- Carries a touch screen in its housing beside the post of a driverless truck, facing sideways.
- Datum: the axis of the post, a 40 mm square steel tube, and the screen's mid-height.
- The housing's flat back panel stands upright, 45 mm to the side of the axis and parallel to the post's side face. Its two M5 screws, driven from the screen's side, sit 45 mm above and below mid-height and 29 mm ahead of the post's front face.
- The screen's cable leaves the post's side face on its centre line, 39 mm below mid-height, and runs straight into the panel. Keep that path free.
- Users push the screen with up to 100 N, at worst 117 mm ahead of the post's front face.
- The post is welded and painted as one unit; 300 of them a year.

The cable leaves by the post's side, so the bracket goes on its front face. An angle does the job: one leg flat on the post, the other turned forward to meet the back panel. It is laser-cut from 5 mm S235, bent once and welded on.

The leg on the post overlaps it by 30 mm over a height of 124 mm. The turned leg's outer face lies 45 mm from the axis, and it reaches 44 mm forward, so the screws at 29 mm sit well inside. Nothing stands beside the post, where the cable crosses.

At worst, the push bends the angle with 100 N × 117 mm = 11.7 N m. Over 124 mm of 5 mm sheet that is 23 MPa. Thinner sheet would carry it too, but the screws come from the screen's side and need threads here: 5 mm gives M5 six turns. They are tapped after welding.

CAD program (CadQuery, mm):

```python
"""Screen bracket. Lies on the post's front face, to which it is welded: x from the post's axis toward the screen, y up from the screen's mid-height, z forward from that face.
POST_Y and MOUNT_SCREW_Y are places along the truck, counted rearward from the truck's own origin."""

import cadquery as cq

POST_Y = -205
POST = 40
SCREEN_BACK = 45
SCREEN_BOLTS = (-45, 45)
MOUNT_T = 5
MOUNT_SCREW_Y = -254

t, half = MOUNT_T, 62
flange_top = 2 * t + 34

bracket = (
    cq.Workplane("XZ")
    .moveTo(-10, 0)
    .lineTo(SCREEN_BACK - 2 * t, 0)
    .tangentArcPoint((SCREEN_BACK, 2 * t), relative=False)
    .lineTo(SCREEN_BACK, flange_top)
    .lineTo(SCREEN_BACK - t, flange_top)
    .lineTo(SCREEN_BACK - t, 2 * t)
    .tangentArcPoint((SCREEN_BACK - 2 * t, t), relative=False)
    .lineTo(-10, t)
    .close()
    .extrude(half, both=True)
    .edges("|Z and <X")
    .fillet(5)
)

screw_holes = (
    cq.Workplane("YZ", origin=(SCREEN_BACK, 0, 0))
    .pushPoints([(y, POST_Y - POST / 2 - MOUNT_SCREW_Y) for y in SCREEN_BOLTS])
    .circle(5 / 2)
    .extrude(-t)
)

result = bracket.cut(screw_holes)
```
